- Main plate of a small classroom robot; it joins drive, casters and upper deck. 10,000 a year.
- Datum: plate centre, x along the axle, y forward, z up from the underside.
- Tyres: 65 mm diameter, inner faces at x ±49, axle at z −11.5.
- Gearboxes bear on the underside. Flat hangers 3 × 12 mm drop through at x ±21.7 and ±43.5, y −20.5.
- Speed discs, 25.5 mm diameter and 2.5 thick, at x ±15.7 on the axle. A sensor 14 mm (x) × 6 mm comes down over each.
- Pillars: M3 at (±34, ±41).
- Caster studs: M3 at x ±15, y −61, −37, 29 and 53; 4.7 mm hexagon shoulders, 133 N clamp.
- Four 1.1 mm leads, tied near the centre; their 5.8 × 4.5 mm plugs pass upward.
- The front pillars press with 7.4 N together.
- Bare circuit boards lie on it, the drive must show through, and hole patterns change yearly.

The plate must insulate, be see-through and change without tooling, so it is laser-cut from 3 mm clear acrylic.

It starts as a 140 mm disc, cut back to 90 mm at the wheels. That leaves 4 mm to each tyre. The cut-outs are 76 mm long, while the tyre takes 61 mm at this height.

The hangers get openings of 3.4 × 12.4 mm, which take up sheet tolerance and kerf; the outer two are open notches in the edge. Over each disc is a cross: 7 × 20 mm for the disc, and 15 × 8 mm for the sensor with 0.5 mm at each end.

Stud holes are 3.2 mm, so each hexagon keeps about 10 mm² of seat, or 14 MPa. A 17.5 mm hole passes the plugs and two ovals take the tie.

The section on the axle keeps 49 mm of width: 7.4 N × 41 mm / 74 mm³ = 4.1 MPa. Rows of 3.2 mm holes at both ends take added parts.

CAD program (build123d, mm):

```python
"""Lower deck."""

from math import radians, tan
from build123d import *

BOX_T = 18.8
MOUNT_AT = 20.5
LIGHT_FORK_W, LIGHT_FORK_ROOM = 14, 0.5  # the user's standard light fork (ITR9606, 5 gap; TCST1103 is smaller) and its room to the gearbox
SHEET = 3
DECK_D = 140
PILLAR_AT = (34, 41)
M3_CLEAR = 3.4
WAIST_W = 90
CUTOUT_L = 76
EAR_R, EAR_LEAN = 3, 6  # the ears' inner edges lean away from the wheel
CROSS_BAR, CROSS_ARM = (7, 20), (LIGHT_FORK_W + 2 * LIGHT_FORK_ROOM, 8)
OVAL_AT, OVAL = 4, (5.4, 4)
CABLE_HOLE_AT, CABLE_HOLE_D = 17.5, 17.5
SMALL_HOLE, LARGE_HOLE = 3.2, 4
SPACER_HOLE = 3.2  # close on the stud, for a seat of 10 mm2 all round: 14 MPa on the acrylic at the nuts' 0.08 N m
LOWER_SMALL_HOLES = [(0, 56), (0, 66), (20, 56), (23.5, 61), (33.5, 56), (43.5, 50),
                     (8, -53.5), (22.5, -53.5), (23, -60.5), (33.5, -56), (43.5, -50)]  # and their mirror images
SPARE_HOLES_AT = 52.5  # four M4 holes on the caster's pattern
TAB_W = 12
TAB_PLAY = 0.4  # takes up the sheet's thickness and the kerf
CASTERS = {"rear": (-49, -5), "front": (41, -90)}  # place along y, and how far the fork is swung
CASTER_HOLES = (30, 24)
BOX_X = WAIST_W / 2 - SHEET - BOX_T / 2
TAB_X = [BOX_X + way * (BOX_T + SHEET) / 2 for way in (-1, 1)]
DISC_AT = BOX_X - BOX_T / 2 - CROSS_ARM[0] / 2


def both_sides(points):
    """The points and their mirror images across the y axis."""
    return sorted({(way * x, y) for x, y in points for way in (-1, 1)})


def both_edges(x, y):
    return [(x, y), (x, -y)]


def caster_holes(at):
    return both_sides([(CASTER_HOLES[0] / 2, at + way * CASTER_HOLES[1] / 2) for way in (-1, 1)])


PILLARS = both_sides(both_edges(*PILLAR_AT))
SPACERS = [hole for at, _ in CASTERS.values() for hole in caster_holes(at)]

with BuildPart() as deck:
    with BuildSketch() as plan:
        Circle(DECK_D / 2)
        mouth = CUTOUT_L / 2 + (DECK_D - WAIST_W) / 2 * tan(radians(EAR_LEAN))
        with PolarLocations(0, 2):  # wheel cut-outs
            Polygon((WAIST_W / 2, -CUTOUT_L / 2), (DECK_D / 2 + 1, -mouth), (DECK_D / 2 + 1, mouth), (WAIST_W / 2, CUTOUT_L / 2), align=None, mode=Mode.SUBTRACT)
        fillet([v for v in plan.vertices() if abs(v.X) > WAIST_W / 2 + 1], EAR_R)
        with Locations(both_sides([(x, -MOUNT_AT) for x in TAB_X])):  # tab slots and edge notches
            Rectangle(SHEET + TAB_PLAY, TAB_W + TAB_PLAY, mode=Mode.SUBTRACT)
        with Locations(both_sides([(DISC_AT, 0)])):  # room for the encoder discs and light forks
            Rectangle(*CROSS_BAR, mode=Mode.SUBTRACT)
            Rectangle(*CROSS_ARM, mode=Mode.SUBTRACT)
        with Locations(both_sides([(OVAL_AT, 0)])):
            SlotOverall(*OVAL, mode=Mode.SUBTRACT)
    extrude(amount=SHEET)
    with Locations((0, CABLE_HOLE_AT)):
        Hole(CABLE_HOLE_D / 2)
    with Locations(PILLARS):
        Hole(M3_CLEAR / 2)
    with Locations(SPACERS):
        Hole(SPACER_HOLE / 2)
    with Locations(caster_holes(SPARE_HOLES_AT)):
        Hole(LARGE_HOLE / 2)
    with Locations(both_sides(LOWER_SMALL_HOLES)):
        Hole(SMALL_HOLE / 2)

result = deck.part
```
